- Connects a regulator's body to the hose fitting.
- Datum: face of the body's boss, 16 mm across. The port in it is M12 × 1, tapped 9.5 mm deep, with a flat floor at 11 mm and a 4 mm gas hole in the middle.
- An O-ring, 8 × 1.5 mm, lies on that floor and needs 1.2 mm of height when squeezed.
- Outside: G3/8 left-hand connection to EN 560, for a ball nose of 5.5 mm radius and a union nut whose mouth comes to 4.5 mm from the datum.
- It must not turn when the union nut is tightened or undone.
- Acetylene at up to 3.8 bar in a fault; under 70% copper.
- A hose tug of 150 N acts sideways, 52.5 mm from the datum.
- 10,000 a year.

Everything here is round except the grip for a spanner, so I turn it from C360 brass bar and mill two flats.

The inner end is an M12 × 1 spigot 9.8 mm long. With the shoulder tight on the boss, it leaves the 1.2 mm that squeezes the O-ring by 20%. The shoulder takes the hose's tug: 150 N × 52.5 mm on the 10.5 mm thread relief with its 5 mm bore makes 73 MPa.

Outside, the G3/8 thread is 12.5 mm long. Its end has a 45° cone, 12 mm at the mouth and 8 mm at the bottom, in which the ball nose seals along a circle. The flats are 14 mm across and take the first 4 mm next to the boss. The union nut stops at 4.5 mm, so a second spanner can still hold the nipple. It must be a thin one, at most 4 mm thick: an ordinary 14 mm spanner is too thick for the gap.

The part in CadQuery (millimetres):

```python
"""Outlet nipple. Its shoulder is tightened on the body's boss. Its flats take the spanner that holds it against the union nut."""

from math import radians, tan
import cadquery as cq

G38 = (16.66, 1.337)  # G3/8 left-hand, EN 560 fuel gas hose connection
NIPPLE_M = (12, 1)
FACE_GAP = 1.2
NIPPLE_TAP, NIPPLE_DEPTH = 9.5, 11
NIPPLE_L, NIPPLE_BORE, NIPPLE_AF, NIPPLE_FLATS = 12.5, 5, 14, 4
CONE_MOUTH = 12
CONE_END = 8
CONE_ANGLE = 45
CONE_FLOOR = NIPPLE_L - (CONE_MOUTH - CONE_END) / 2 / tan(radians(CONE_ANGLE / 2))
NIPPLE_SPIGOT = NIPPLE_DEPTH - FACE_GAP
NIPPLE_SCREWED = NIPPLE_TAP - 1.5


def rod(d, z0, z1):
    """A round step from z0 up to z1."""
    return cq.Workplane("XY", origin=(0, 0, z0)).circle(d / 2).extrude(z1 - z0)


def root(thread):
    """The diameter of a male thread's relief."""
    return round(thread[0] - 1.5 * thread[1], 1)


spigot = rod(root(NIPPLE_M), -NIPPLE_SPIGOT, 0)
screwed = rod(NIPPLE_M[0], -NIPPLE_SCREWED, -1.5).faces("<Z").chamfer(0.75)
outlet = rod(G38[0], 0, NIPPLE_L).faces("<Z").chamfer(0.9).faces(">Z").chamfer(1.1)

cone = (
    cq.Workplane("XZ")
    .polyline([(0, NIPPLE_L), (CONE_MOUTH / 2, NIPPLE_L), (CONE_END / 2, CONE_FLOOR), (0, CONE_FLOOR)])
    .close()
    .revolve(360, (0, 0), (0, 1))
)
flats = (
    cq.Workplane("XY")
    .pushPoints([(side * (NIPPLE_AF + 4) / 2, 0) for side in (-1, 1)])
    .rect(4, G38[0])
    .extrude(NIPPLE_FLATS)
)

nipple = (
    spigot.union(screwed)
    .union(outlet)
    .cut(cone)
    .cut(flats)
    .faces("<Z")
    .workplane(origin=(0, 0, 0))
    .hole(NIPPLE_BORE)
)

result = nipple
```
